The robot's two ends need a skirt each, 120 a year, to hide the castors and take knocks from feet and bins. Measure y from the middle of the end, depth inward from the skirt's outer face, and z from the floor.

Neighbours:
- Two M5 threaded pillars, tops at z = 160, at y = ±90, depth 83.
- A 10 mm steel plate at z = 105 to 115, whose straight edge lies at depth 3.5 for y = ±100. It may back the skirt.
- Corner covers on both sides. Their edges stand at y = ±191 up to z = 64.5, lean in to ±190.4 at z = 98, run in to ±131 at z = 119, rounded there by 8, and lie at ±135 from z = 156 up. Leave an even seam of 0.5.

A laser scanner looks over the skirt from z = 166 up. Keep at least 25 mm off the floor. It has to come off with a hand key, from above.

A knock at shin height and screws from above suggest an upright face with a flange at its top. I cut it from 3 mm 5052 sheet, fold it once and powder coat it.

The face runs from 27 to 163 mm, so it clears the floor and stays 3 mm under the laser. At 3 mm thick it stands 0.5 mm off the steel plate's edge. A kick at the plate's height closes that gap, and then the plate takes the blow instead of the sheet. Lower down the sheet hangs 78 mm free below the plate and takes the blow itself. A hard kick there can leave it bent, most easily at the bottom corners, 90 mm beyond the plate's straight edge.

The flange lies on the two pillars at 160 mm. It reaches 95 mm in, 12 mm beyond the screws' centres at 83 mm. The two holes are 5.5 mm for M5.

Both ends follow the corner covers with a 0.5 mm seam, so the skirt is 381 mm wide at the bottom and 269 mm at the flange. The laser cuts that outline in the flat at no extra step.

CAD program (build123d, mm):

```python
"""End skirt. Here x runs along the end (the brief's y), y is the depth inward from the outer face, and z is the height over the floor."""

from build123d import *

SIDES = (-1, 1)
BODY_L, BODY_W = 700, 570  # over the corner covers
PROUD = 5
SEAM = 0.5
PANEL_X = BODY_L / 2 - PROUD
SKIRT_Z = 27
LIGHT_Z = 49
LIGHT_H = 15
LOWER_TOP = 158
SKIRT_TOP = 163
SKIRT_T = 3
LOWER_Z = LIGHT_Z + LIGHT_H + SEAM
NARROW, WIDE, TIP, WING_R = 94, 154, 150, 8  # a corner's reach along each face
LOWER_EDGE = [(NARROW, 0), (NARROW, LOWER_Z), (NARROW + 0.6, 98), (WIDE, 119), (TIP, LOWER_TOP - 2), (TIP, SKIRT_TOP + 5)]
END_FLANGE_X = 250
SKIRT_PILLAR = (262, 90)
FREE = {3: 3.4, 4: 4.5, 5: 5.5, 6: 6.6, 8: 9, 10: 11, 12: 12.5}
UNDER = (Align.CENTER, Align.CENTER, Align.MAX)


def facing(point, way):
    """The place of a screw or hole at point, whose mouth looks along way."""
    return Location(Plane(origin=point, z_dir=way))


def at_height(points, z, way=1):
    return [facing((x, y, z), (0, 0, way)) for x, y in points]


def outline(points, plane=Plane.XY):
    """A closed outline; a third number on a point rounds that corner."""
    flat = [p[:2] for p in points]
    clockwise = sum(a[0] * b[1] - b[0] * a[1] for a, b in zip(flat, flat[1:] + flat[:1])) < 0
    with BuildSketch(plane) as sketch:
        Polygon(*(flat[::-1] if clockwise else flat), align=None)
        for x, y, radius in (p for p in points if len(p) == 3):
            fillet(sketch.vertices().sort_by_distance((x, y, 0))[0], radius)
    return sketch.sketch


def folded(points, thickness, radius, plane):
    """The section of a bent sheet: points run along one face, and the metal lies to their left."""
    ways = [(Vector(b) - Vector(a)).normalized() for a, b in zip(points, points[1:])]
    near, far = [], []
    for point, before, after in zip(points, ways[:1] + ways, ways + ways[-1:]):
        across = Vector(-before.Y - after.Y, before.X + after.X) * (thickness / (1 + before.dot(after)))
        turn = before.cross(after).Z
        radii = [(), ()] if abs(turn) < 1e-6 else [(radius + thickness,), (radius,)][:: 1 if turn > 0 else -1]
        near.append((*point, *radii[0]))
        far.append((point[0] + across.X, point[1] + across.Y, *radii[1]))
    return outline(near + far[::-1], plane)


def bore(d, depth, places):
    with Locations(*places):
        Cylinder(d / 2, depth, align=UNDER, mode=Mode.SUBTRACT)


def wing(edge, grow, plane):
    """A corner seen square to one face; grow moves its shaped edge toward the panel."""
    points = [(s, z, WING_R) if s == WIDE else (s, z) for s, z in edge]
    shape = outline([(-30, edge[0][1]), *points, (-30, edge[-1][1])])
    with BuildSketch(plane) as sketch:
        add(shape)
        if grow:
            offset(amount=grow, kind=Kind.INTERSECTION)
    return sketch.sketch


def trim_ends(edge, span):
    """Cuts the corners' shaped edges out of both ends of a panel that lies along x."""
    for side in SIDES:
        plane = Plane(origin=(side * span / 2, 0, 0), x_dir=(-side, 0, 0), z_dir=(0, side, 0))
        extrude(wing(edge, SEAM, plane), BODY_W, both=True, mode=Mode.SUBTRACT)


with BuildPart() as part:
    extrude(folded([(PANEL_X - END_FLANGE_X, SKIRT_TOP), (0, SKIRT_TOP), (0, SKIRT_Z)], SKIRT_T, SKIRT_T, Plane.YZ), BODY_W / 2, both=True)
    trim_ends(LOWER_EDGE, BODY_W)
    bore(FREE[5], SKIRT_T, at_height([(side * SKIRT_PILLAR[1], PANEL_X - SKIRT_PILLAR[0]) for side in SIDES], SKIRT_TOP))

result = part.part
```
